A robot's wrist has two joints whose bolted ends face outward. Each gets a round cap in signal orange, which hides the bolts and shows bystanders where the wrist turns.

What the cap meets, from the joint's axis:
- a flat metal face, round and 92 mm across on one joint and 94 on the other, except on one side, where the metal runs on past the cap;
- six M2.5 threads on an 82 mm circle;
- six bolt heads on a 46 mm circle, flush with the face;
- a 26 mm bore, from which a 4.2 mm cable bends into a groove in the face, 5 mm deep. The bend needs a little room above the face.

The cap should overlap the face's edge wherever that is round, without a sharp rim. It bears no load but knocks. Both joints take the same cap: six a year.

To overlap the round edge of the larger face by 1 mm, the cap is 96 mm across. It is 4 mm thick, and its outer edge is chamfered 1.2 mm.

Underneath, a recess 72 mm wide and 2 mm deep lifts the cap off the bolt heads and gives the cable room to bend. Outside it a flat ring, 12 mm wide, lies on the metal and holds the six M2.5 screws. Their heads sink 2 mm into it and clamp the other 2; they stand 0.5 mm proud, the price of so thin a cap. There is an 18 mm hole in the middle.

Six caps a year don't justify a mould, and resin printing gives a fine surface to paint orange. The disc is printed on edge, which keeps the marks of the supports on the rim and off the face that people see.

CAD program (FreeCAD, mm):

```python
"""Orange cap."""

import math
import FreeCAD as App
import Part
from FreeCAD import Vector

CLEAR = {2: 2.4, 2.5: 2.9, 3: 3.4, 4: 4.5, 5: 5.5, 6: 6.6, 10: 11, 12: 14}  # ISO 273, medium, except M12, which has 13.5 there


def polar(radius, angle):
    return radius * math.cos(math.radians(angle)), radius * math.sin(math.radians(angle))


def circle_of(diameter, count, start=0):
    return [polar(diameter / 2, start + 360 * k / count) for k in range(count)]


CAP_D = 96
CAP_T = 4
CAP_SCREWS = circle_of(82, 6, 30)


def rounds(points, d, start, end):
    return [Part.makeCylinder(d / 2, end - start, Vector(x, y, start)) for x, y in points]


def make_orange_cap():
    cap = Part.makeCylinder(CAP_D / 2, CAP_T)
    rim = [e for e in cap.Edges if abs(e.CenterOfMass.z - CAP_T) < 1e-6]
    cap = cap.makeChamfer(1.2, rim)
    cap = cap.cut(Part.makeCylinder(72 / 2, 2))
    cap = cap.cut(Part.makeCylinder(18 / 2, CAP_T))
    cap = cap.cut(rounds(CAP_SCREWS, CLEAR[2.5], 0, CAP_T))
    cap = cap.cut(rounds(CAP_SCREWS, 5.2, 2, CAP_T))
    return cap.removeSplitter()


result = make_orange_cap()
Part.show(result)
```
